Four posts stand in a lifter's battery cabinet. They keep two stacked batteries in place sideways and carry an equipment tray above them. One design should serve all four places.

Heights are from the top of the 6 mm cabinet floor. The floor has a 6.6 mm hole for each post, at 98.5 mm from the centreline and reached from below. The batteries are 181 mm wide and 154 mm high as a stack; the cabinet wall is 112 mm from the centreline. The tray's underside lies at 163 mm. It weighs about 7 kg loaded and is pushed in from the front, over the posts.

At the front pair, a retaining bar across the batteries is screwed on with M5 at 77 mm, and the tray's tabs with M5 at 151 mm, both from the front. The batteries weigh 12 kg together, and rough transport may throw their full weight against the bar. 800 a year.

Between battery and wall there are 21.5 mm. A 12 mm square bar centred on the floor hole stands 2 mm off the battery and leaves 7.5 mm outside for leads. Its flat faces guide the battery and seat the bar and the tabs.

If the batteries' 118 N lands on the bar, each front post takes 59 N at 77 mm. That is 4.5 N m, or 16 MPa in the 12 mm section, so plain S235 is ample.

The post is sawn to 163 mm. The top is mitred at 10°, which makes the front edge 2 mm lower, so the tray rides up instead of catching. An M6 thread 14 mm deep in the foot takes a screw from below. Two M5 threads go right across at 77 and 151 mm. The rear posts do not use them, but one part for all places saves a second jig. Zinc plating protects it.

The model, in build123d:

```python
"""Pillar. Guides the batteries and carries the chassis, which its sloping top leads in."""

import math
from build123d import *

FLOOR_Z, FLOOR_T = 305, 6
FLOOR_TOP = FLOOR_Z + FLOOR_T
BATTERY = (77, 181, 167)
BAR_Z = FLOOR_TOP + BATTERY[0]
SHELF_Z = 474
PILLAR, PILLAR_H, PILLAR_TAP, PILLAR_SLOPE = 12, SHELF_Z - FLOOR_TOP, 14, 10
TAB_BOLT_Z = SHELF_Z - 12
UP = (Align.CENTER, Align.CENTER, Align.MIN)
CUT = Mode.SUBTRACT
X, Y, Z = Vector(1, 0, 0), Vector(0, 1, 0), Vector(0, 0, 1)


def at(x, y, z, along=Z, x_dir=None):
    """A place whose z axis points along the given way."""
    return Plane((x, y, z), x_dir or (Y if abs(along.X) > 0.5 else X), along).location


def rod(d, length, start=(0, 0, 0), along=Z, mode=Mode.ADD):
    with Locations(at(*start, along)):
        Cylinder(d / 2, length, align=UP, mode=mode)


def drilled(d, depth, start, along, core=None):
    """A blind hole that ends in the drill's point; with a core size, a tapped one."""
    rod(d, depth, start, along, CUT)
    deep = depth + (3 * (d - core) if core else 0)
    r = (core or d) / 2
    rod(2 * r, deep, start, along, CUT)
    with Locations(at(*(Vector(start) + along * deep), along)):
        Cone(r, 0, r / math.tan(math.radians(59)), align=UP, mode=CUT)


PILLAR_DROP = PILLAR * math.tan(math.radians(PILLAR_SLOPE))
PILLAR_TAPS = [(-PILLAR / 2, 0, z - FLOOR_TOP) for z in (BAR_Z, TAB_BOLT_Z)]

with BuildPart() as part:
    with BuildSketch(Plane.XZ):
        Polygon((-PILLAR / 2, 0), (PILLAR / 2, 0), (PILLAR / 2, PILLAR_H), (-PILLAR / 2, PILLAR_H - PILLAR_DROP), align=None)
    extrude(amount=PILLAR / 2, both=True)
    drilled(6, PILLAR_TAP, (0, 0, 0), Z, 5)
    for start in PILLAR_TAPS:
        rod(5, PILLAR, start, X, CUT)

result = part.part
```
